The arm of a door closer pulls on a shoe, which is screwed to the front of a thin-walled header tube. This part backs the tube from inside and takes the screws.

- Tube: 50 high, 70 deep, wall 1.2 mm, corner radius 2 outside; open at its ends before the frame is welded
- Screws: two M5, 40 mm apart, on a line 25 mm below the tube's top
- Load: 563 N, nearly straight out from the front face, along the arm, whose middle runs 13.5 mm below the screws. It arises when somebody pushes 250 N on the free edge of a leaf at 90°, against the closer's brake: 250 x 547 / 243
- No access from behind once the frame is welded
- 480 a year, indoors

The 1.2 mm wall can't hold the shoe by itself. Even taking 563 N midway up a 46 mm span and a strip 70 wide, it would see over 380 MPa, and 304 yields at 205.

So I put a 4 mm stainless angle behind it, cut by laser and folded. The upright leg is 46 high, nearly the tube's inner height of 47.6, and 70 long. It carries the pull to the tube's corners. The screws lie 23.8 mm below the leg's top and 22.2 above its lower edge. Since the arm pulls 13.5 mm lower still, that edge takes most of the load: 563 x (23.8 + 13.5) / 46 is 457 N. Between the two screw holes' edges and its ends, 60 mm of width is left: 457 x 22.2 over 60 x 4² / 6 is 63 MPa, under a third of the yield.

The holes are tapped M5. Four millimetres give five turns of thread, and no loose nut is needed where nobody can reach.

The second leg, 28 deep, lies under the tube's top. It is plug welded there from above, so the front face stays clean. The angle slides in from the tube's end.

The part in FreeCAD (millimetres):

```python
"""Shoe angle."""

import math
import FreeCAD as App
import Part
from FreeCAD import Vector

HEIGHT = 2050
ROOF = 70
CEILING = HEIGHT - ROOF
FRAME_W = 50
FRAME_WALL = 1.2
BACKING_T = 4
SHOE_Z = CEILING - FRAME_W / 2
SHOE_HOLES = (-20, 20)
SHOE_ANGLE = (70, 46)
ANGLE_LEG = 28
ANGLE_R = 5


def holes(places, d, depth):
    return [Part.makeCylinder(d / 2, depth, place - Vector(0, 0, depth)) for place in places]


def folded(x, leg, height, t, radius):
    """Section of a bent sheet, in y and z, with its outer corner on the x axis and its inside radius given."""
    r = radius + t

    def at(y, z):
        return Vector(x, y, z)

    def mid(bend):
        return at(-r + bend * math.sqrt(0.5), -r + bend * math.sqrt(0.5))

    section = [
        Part.LineSegment(at(0, -leg), at(0, -r)),
        Part.Arc(at(0, -r), mid(r), at(-r, 0)),
        Part.LineSegment(at(-r, 0), at(-height, 0)),
        Part.LineSegment(at(-height, 0), at(-height, -t)),
        Part.LineSegment(at(-height, -t), at(-r, -t)),
        Part.Arc(at(-r, -t), mid(radius), at(-t, -r)),
        Part.LineSegment(at(-t, -r), at(-t, -leg)),
        Part.LineSegment(at(-t, -leg), at(0, -leg)),
    ]
    return Part.Face(Part.Wire([edge.toShape() for edge in section]))


SHOE_THREADS = [Vector(x, SHOE_Z - CEILING + FRAME_WALL, 0) for x in SHOE_HOLES]


def backing_angle(length, height, threads):
    """Lies inside a tube, against its face on z = 0 and its top on y = 0, and carries a closer's pull to the tube's corners."""
    section = folded(-length / 2, ANGLE_LEG, height, BACKING_T, ANGLE_R)
    piece = section.extrude(Vector(length, 0, 0))
    return piece.cut(holes(threads, 5, BACKING_T))


result = backing_angle(*SHOE_ANGLE, SHOE_THREADS)
Part.show(result)
```
